- Closes one side of the grease pan under a cart wheel's drive gear. Each pan has two such sides, one against the frame beam and one facing the wheel; 200 a year.
- Datum: wheel axle. The pan's top edge is level with it.
- The pan is a folded trough, 79 mm deep outside. It reaches from 89 mm behind the axle to 175 mm ahead, and its lower outside corners have a radius of 4 mm.
- Wheel side: a hub nose of 128 mm diameter turns through the plane of this piece. The wheel's flange runs 3 mm beyond it.
- Beam side: the beam is flat, but has an open upright slot from 79 to 129 mm ahead of the axle, which must be covered.
- It holds grease in and foundry sand out; no other load.

One outline can serve both sides of the pan, so I draw the one that the wheel side needs and check it at the beam.

The plate follows the trough: 264 x 79 mm, with R4 lower corners, so that it welds on flush. A half-round notch of 132 mm, centred on the axle, clears the turning nose by 2 mm. The flange just outside covers that gap. Below the notch 13 mm of plate remains, which stands 11 mm above the pan's floor as a dam for the grease.

On the beam side the notch ends 66 mm from the axle and the beam's slot begins at 79 mm. The plate therefore covers the slot, and the flat beam closes the notch.

With only grease to hold, 2 mm S235 is enough. It is laser-cut, welded to the pan and powder coated with it.

The model, in FreeCAD:

```python
"""Gear pan side."""

import FreeCAD as App
import Part
from FreeCAD import Vector

AXLE_X, AXLE_H = 470, 125
NOSE_D = 128
GEAR_CASE_X = 513
GEAR_CASE_L = 264
GEAR_PAN_H = 46
NOSE_HOLE = NOSE_D + 4
SHEET = 2

GEAR_PAN_TALL = AXLE_H - GEAR_PAN_H
tall = -GEAR_PAN_TALL
r = 2 * SHEET
notch = Part.makeCylinder(NOSE_HOLE / 2, SHEET + 2, Vector(0, 0, -1))
notch = notch.rotated(Vector(0, 0, 0), Vector(0, 0, 1), 90)

side = Part.makeBox(GEAR_CASE_L, GEAR_PAN_TALL, SHEET,
                    Vector(GEAR_CASE_X - AXLE_X - GEAR_CASE_L / 2, tall, 0))
corners = [e for e in side.Edges
           if e.BoundBox.ZLength > SHEET / 2 and abs(e.CenterOfMass.y) > 1]
side = side.makeFillet(r, corners)
side = side.cut(notch)

result = side
Part.show(result)
```
